Connect a circuit board at the top of a steel battery can to the can's floor. The current is 3 A continuous. The joint to the can must be a spot weld on its underside, because heat near the top would harm the plastic seal.

Use the can's axis and underside as datum. The can is 18.0 mm across, with a 0.85 radius round its bottom edge. The board's underside is at 61.8, with a solder land from radius 5 to 7. A plastic ring under the board's edge has a notch 3.6 wide for the way out. Under the can, a paper pad 0.15 thick has a slot 4.4 wide, open at the edge and reaching in to radius 4.3. Film is shrunk over everything, and your part must stay within radius 9.4. The bottom end is welded after the board is seated. Plan for 5 million a year.

The route is a long C: out from under the board, down the can's side and in beneath the floor. Nickel ribbon 3 x 0.1 mm suits it, since it solders to the board and spot-welds to steel. Copper would lose less but is hard to weld this way. The 0.3 mm² carries 10 A/mm², with the can beside it to take the heat. Over about 66 mm the strip adds some 20 milliohms.

At 3 wide it has 0.3 a side in the notch. The long leg stands 0.05 off the can, with its outer face at radius 9.15. The top end covers the whole solder land from radius 5.

The foot reaches in to radius 5.2. That leaves nearly 3 mm of flat floor to weld, inside the pad's slot and thinner than the pad. The strip is sheared and bent once at the top. The foot is folded only after the board is seated, with a 0.25 inside radius.

CAD program (OpenSCAD, mm):

```openscad
// Negative link. From the MOSFETs down to the can's thick floor, where it is welded far from the seal.
// z = 0 is the board's underside, 61.8 above the can's underside; x = y = 0 is the can's axis.

$fn = 96;

LENGTH = 65;  // cell 18650: 18.0 to 18.6 over the sleeve, 65 over the poles
CAN_R = 9;
STEEL = 0.25;
PAPER = 0.15;
TAPE = 0.05;
STRIP_W = 3;  // tabs and links
STRIP_T = 0.1;
STRIP_BEND = 0.3;
FILM = 0.1;
BUTTON_H = 1.5;
BOARD_T = 0.8;
PAD_R = 5;
FOOT_R = 5.2;
Z_BASE_PAD = FILM + STEEL;
Z_CAN = Z_BASE_PAD + 2 * PAPER;
Z_WASHER = LENGTH - BUTTON_H;
Z_BUTTON = Z_WASHER - STEEL;
Z_BOARD = Z_BUTTON - BOARD_T;
HALF = STRIP_T / 2;
STRIP_R = CAN_R + TAPE + HALF;
LINK_DROP = Z_BOARD - Z_CAN + HALF;
NEGATIVE_LINK = [[PAD_R, -HALF], [STRIP_R, -HALF], [STRIP_R, -LINK_DROP], [FOOT_R, -LINK_DROP]];

function heading(p, q) = atan2(q[1] - p[1], q[0] - p[0]);
function normal(a) = [-sin(a), cos(a)];

// Points of the bend at corner q, shifted to the left of the line by shift
function bend_points(p, q, r, bend, shift) =
    let (
        a = heading(p, q),
        turn = (heading(q, r) - a + 540) % 360 - 180,
        side = sign(turn),
        centre = q - bend * tan(abs(turn) / 2) * [cos(a), sin(a)] + side * bend * normal(a),
        steps = ceil($fn * abs(turn) / 360)
    )
    [for (k = [0 : steps]) centre + (shift - side * bend) * normal(a + turn * k / steps)];

// The line with its corners bent, shifted to its left by shift
function bent_line(line, bend, shift) =
    let (n = len(line))
    concat(
        [line[0] + shift * normal(heading(line[0], line[1]))],
        [for (i = [1 : n - 2])
            each bend_points(line[i - 1], line[i], line[i + 1], bend, shift)],
        [line[n - 1] + shift * normal(heading(line[n - 2], line[n - 1]))]
    );

// Section of a formed sheet about its middle line.
module sheet_section(line, thickness, bend) {
    left = bent_line(line, bend, thickness / 2);
    right = bent_line(line, bend, -thickness / 2);
    polygon(concat(left, [for (i = [len(right) - 1 : -1 : 0]) right[i]]));
}

module bent(line, width, thickness) {
    rotate([90, 0, 0])
        linear_extrude(height = width, center = true)
            sheet_section(line, thickness, STRIP_BEND);
}

bent(NEGATIVE_LINK, STRIP_W, STRIP_T);
```
